Two of these, 1,000 a year, hold a ducted fan in the opening of a 1.6 mm board. The datum is the board's upper face on the fan's axis. The fan is raised from below until its ear, a plate 2.4 mm thick lying in a plane through the axis, has its 2.2 mm hole 23.8 mm out and 15 mm up. The ear is 9 mm high and ends 26.2 mm out; the duct's radius is 21.3 mm. Beside the ear the board offers a 3.2 mm hole, 24.4 out and 10.5 sideways, and a slot 7.6 x 2.6 mm, 22.8 out and 17.5 sideways, its length sideways. A socket strip begins 27.7 mm out. The fan pulls toward the board with 5 N, shared by both supports, and shakes at 45,000 rpm. Hands will knock it, and the support must be tightened from above with the fan in.

Half of 5 N is little for any plastic, so vibration, knocks and access shape this part. An upright 2 mm thick stands against the ear's side, with a buttress behind it up to the ear screw. Its lower edge is chamfered to lead the ear in from below.

The foot runs sideways, clear of the duct, so that its M3 screw is driven from above. It is 3.6 mm thick round that screw to stiffen it against knocks, and thins to 1.6 mm beyond. One screw alone would let the support swivel, so a tenon 2.4 mm wide drops into the 2.6 mm slot. The play lets the support settle against the ear before it is tightened.

No socket tool reaches the M2 nut beside the duct. Two ledges 4.1 mm apart hold its 4 mm flats instead.

PETG is printed at this volume, with no mould to pay for. The part lies on its duct side, so the layers run up the upright and along the foot.

The model, in CadQuery:

```python
"""Fan support. An upright beside the duct's front ear, on a foot with a tenon; its screw is driven from above, with the fan in place. Origin on the board, on the fan's axis."""

import cadquery as cq

WHEEL_D = 34
AXLE_Z = WHEEL_D / 2
M2_WIDE_HOLE = 2.4
M3_HOLE = 3.2
N20_H = 10
DECK = AXLE_Z - N20_H / 2
DUCT_Z = 27
DUCT_EAR_R, DUCT_EAR_H, DUCT_EAR_T, DUCT_EAR_HOLE_R = 26.2, 9, 2.4, 23.8
LEAD_IN = 0.3
FOOT_T = 1.6
UPRIGHT_T = 2
UPRIGHT_IN = 21.6
UPRIGHT_LEAD_IN = 0.8
BUTTRESS_W, BUTTRESS_TOE, BUTTRESS_H, UPRIGHT_SCREW = 5.6, 7.4, 11, (10.5, -24.4)
UPRIGHT_FOOT_T, UPRIGHT_FOOT_END = 3.6, 13.5  # the foot is stout round its screw, an M3 x 8, to bear a sideways push on the fan
TENON_X = 17.5
TENON = (5, 2.4, 1.4)
TENON_AT = (TENON_X, -UPRIGHT_IN - TENON[1] / 2)
LEDGE, LEDGE_GAP, UPPER_LEDGE_W = 1, 4.1, 3.6  # no socket has room beside the duct, so two ledges keep the ear's nut from turning

x0, x1, screw, toe = DUCT_EAR_T / 2, DUCT_EAR_T / 2 + UPRIGHT_T, DUCT_Z - DECK, TENON_X + TENON[0] / 2
top, under, over, out = screw + DUCT_EAR_H / 2, screw - LEDGE_GAP / 2, screw + LEDGE_GAP / 2, UPRIGHT_IN + BUTTRESS_W

side = [
    (x0, UPRIGHT_LEAD_IN), (x0 + UPRIGHT_LEAD_IN, 0),  # leads the ear in from below
    (toe, 0), (toe, FOOT_T), (TENON_X, FOOT_T), (UPRIGHT_FOOT_END, UPRIGHT_FOOT_T), (BUTTRESS_TOE, UPRIGHT_FOOT_T),
    (x1 + 2 * LEDGE, BUTTRESS_H), (x1 + LEDGE, under), (x1, under), (x1, top), (x0, top),
]
support = cq.Workplane("XZ").workplane(offset=UPRIGHT_IN).polyline(side).close().extrude(BUTTRESS_W)

tenon = (
    cq.Workplane("XY", origin=(*TENON_AT, -TENON[2]))
    .box(*TENON, centered=(True, True, False))
    .faces("<Z")
    .chamfer(LEAD_IN)
)
upper_ledge = (
    cq.Workplane("XZ")
    .workplane(offset=UPRIGHT_IN)
    .polyline([(x1, over), (x1 + LEDGE, over), (x1 + LEDGE, over + LEDGE / 2), (x1, over + 1.5 * LEDGE)])
    .close()
    .extrude(UPPER_LEDGE_W)
)
slope = (
    cq.Workplane("YZ")
    .polyline([(-out, BUTTRESS_H), (-DUCT_EAR_R, top), (-out, top)])
    .close()
    .extrude(BUTTRESS_TOE)
)
foot_hole = cq.Workplane("XY").moveTo(*UPRIGHT_SCREW).circle(M3_HOLE / 2).extrude(UPRIGHT_FOOT_T)
ear_hole = cq.Workplane("YZ").moveTo(-DUCT_EAR_HOLE_R, screw).circle(M2_WIDE_HOLE / 2).extrude(BUTTRESS_TOE)

result = support.union(tenon).union(upper_ledge).cut(slope).cut(foot_hole).cut(ear_hole)
```
